Power and signal cables enter a drone's arm through the sawn end of a square aluminium tube. The bush protects them from its edge.

- Tube: 28 mm square outside; the bore varies from 25.5 to 26.5 mm.
- Cables: two of 3 mm, one of 2 mm and one of 1.5 mm. They bend as they enter. Plugs up to 14.9 x 5.75 mm must pass.
- The tube's end lies in a clamp that touches its outside, so nothing may stand out beyond the tube's outline.
- As the arm slides home, the bush meets a stop 1 mm before the tube's end. The stop is 12 mm wide and reaches 3 mm up from the tube's underside.
- It must stay in place when cables are pulled through.

Four per aircraft make 120 a year.

The bush needs a smooth mouth and a close shape but carries almost no load. Sintered PA12 suits that, is kind to cable insulation and needs no mould at 120 a year. It is built standing on its flange.

A 25.4 mm square collar reaches 5 mm into the tube. It enters even the tightest bore, and epoxy fills the play, which a press fit couldn't do over a bore that varies by 1 mm.

The flange is 1 mm thick, which fills the space up to the stop. At 27.4 mm square it covers the sawn edge and, when centred, stays 0.3 mm inside the tube's outline on each side. In the widest bore the collar can shift by 0.55 mm, which would make the flange stand out by 0.25 mm, so it is held central to the tube's outside until the epoxy has set.

The opening is 22.6 mm square, so the plugs pass easily and the collar keeps a 1.4 mm wall. Its outer edge is rounded to 1 mm, where the cables bend.

At the stop this edge doesn't protect them. The opening begins 2.7 mm above the tube's underside, so the stop, 3 mm high, stands 0.3 mm into it, and over its width of 12 mm cables bear on the stop instead. Square metal edges would chafe them there. The stop is part of the clamp's lower half, whose designer is asked to round all its upper edges to 1 mm; cables are drawn in only once that is done. The bush needs no change for it: the flat of its flange ends 2.7 - 1 = 1.7 mm above the tube's underside, and the rounded stop's flat face still reaches 3 - 1 = 2 mm.

The model, in OpenSCAD:

```openscad
// Tube bush. z = 0 is the tube's end, and +z runs into it.

$fn = 96;
eps = 0.01;

FIT = 0.3; // lead-in chamfer of small seats
TUBE = 28;
TUBE_WALL = 1;
TUBE_PLAY = 0.3; // room for epoxy round what is bonded into the tube, whose bore comes from 25.5 to 26.5
SPIGOT = TUBE - 2 * TUBE_WALL - 2 * TUBE_PLAY;
BUSH_L = 5; // covers the sawn mouth
BUSH_T = 1;
BUSH_BORE = 22.6;
BORE_R = 3;
STEPS = 24; // facets of the bore's rounded mouth

// A square block with round corners; profile is the [radius, z] outline of a corner.
module rounded(width, radius, profile) {
    c = width / 2 - radius;
    hull()
        for (x = [-c, c], y = [-c, c])
            translate([x, y, 0])
                rotate_extrude()
                    polygon(profile);
}

module spigot() {
    rounded(SPIGOT, 2, [
        [0, -BUSH_T / 2],
        [2, -BUSH_T / 2],
        [2, BUSH_L - FIT],
        [2 - FIT, BUSH_L],
        [0, BUSH_L]
    ]);
}

module flange() {
    rounded(TUBE - 0.6, 2, [[0, -BUSH_T], [2, -BUSH_T], [2, 0], [0, 0]]);
}

function mouth_r(i) = BORE_R + BUSH_T * (1 - cos(90 * i / STEPS));
function mouth_z(i) = -BUSH_T * sin(90 * i / STEPS);

module bore() {
    bottom = -BUSH_T - eps;
    top = BUSH_L + eps;
    rounded(BUSH_BORE, BORE_R, [[0, bottom], [BORE_R, bottom], [BORE_R, top], [0, top]]);

    // mouth, rounded with radius BUSH_T
    for (i = [1 : STEPS])
        rounded(BUSH_BORE + 2 * (mouth_r(i) - BORE_R), mouth_r(i), [
            [0, bottom],
            [mouth_r(i), bottom],
            [mouth_r(i), mouth_z(i)],
            [mouth_r(i - 1), mouth_z(i - 1)],
            [0, mouth_z(i - 1)]
        ]);
}

difference() {
    union() {
        spigot();
        flange();
    }
    bore();
}
```
